The painting robot's cables lie in a flat coil on the floor of its base and slide there as the robot turns 150° either way. In the middle of that floor is a round hatch, and we need a piece that fills it level, so that the coil never catches on an edge.

Heights count from the base's underside. The hatch cover's upper face lies at 10.2 mm. Above it the opening is 380 mm across up to 18 mm, then 370 mm across up to the base's floor at 25 mm. The piece goes in from below before the cover, and must not be able to lift out upward. It carries only the cables' weight. The inside is dry, and may warm by 40 °C. Fitters will take it out whenever they open the hatch. We build 400 a year.

The coil slides on this piece for years, so I want a slippery plastic that needs no grease. Acetal does that, and a 15 mm sheet can be laser cut, then rebated at its rim and chamfered at its upper edge.

On the cover at 10.2 mm, 15 mm of thickness brings the top to 25.2, which is 0.2 above the base's floor. The rim is 378 mm across and 7.6 high. It ends 0.2 mm under the step at 18 mm, so the step holds the disc down and no screws are needed. Above the rim the disc is 368 across.

The coil slides across the upper edge. It stands 0.2 mm above the floor, or 0.4 if the disc lifts as far as the step, so a cable could catch there if the edge were square. It therefore has a 1 mm chamfer, which begins 0.8 mm below the floor, or 0.6 with the disc lifted.

Both diameters leave 2 mm in their openings. Acetal grows by about 0.00011 per degree: 378 × 0.00011 × 40 = 1.7 mm, so the warm disc still lies loose.

The model, in CadQuery:

```python
"""Glide disc. Lies on the bottom cover, with its rim under the hatch's step, and makes the floor level for the harness's coil. Z counts from the cover's upper face, 10.2 above the base's underside"""

import cadquery as cq

GASKET_GAP = 0.8
HATCH_D = 380
GLIDE_D, GLIDE_T, GLIDE_RIM, GLIDE_CHAMFER = 370, 15, 7, 1


def glide_disc():
    """With room for the acetal to grow by 40 degrees of warmth. The chamfer begins below the base's floor, so that no cable catches on the edge."""
    outer, inner, rim = HATCH_D - 2, GLIDE_D - 2, GLIDE_RIM + GASKET_GAP - 0.2
    return (
        cq.Workplane("XY")
        .circle(inner / 2)
        .extrude(GLIDE_T)
        .faces(">Z")
        .edges()
        .chamfer(GLIDE_CHAMFER)
        .union(cq.Workplane("XY").circle(outer / 2).extrude(rim))
    )


result = glide_disc()
```
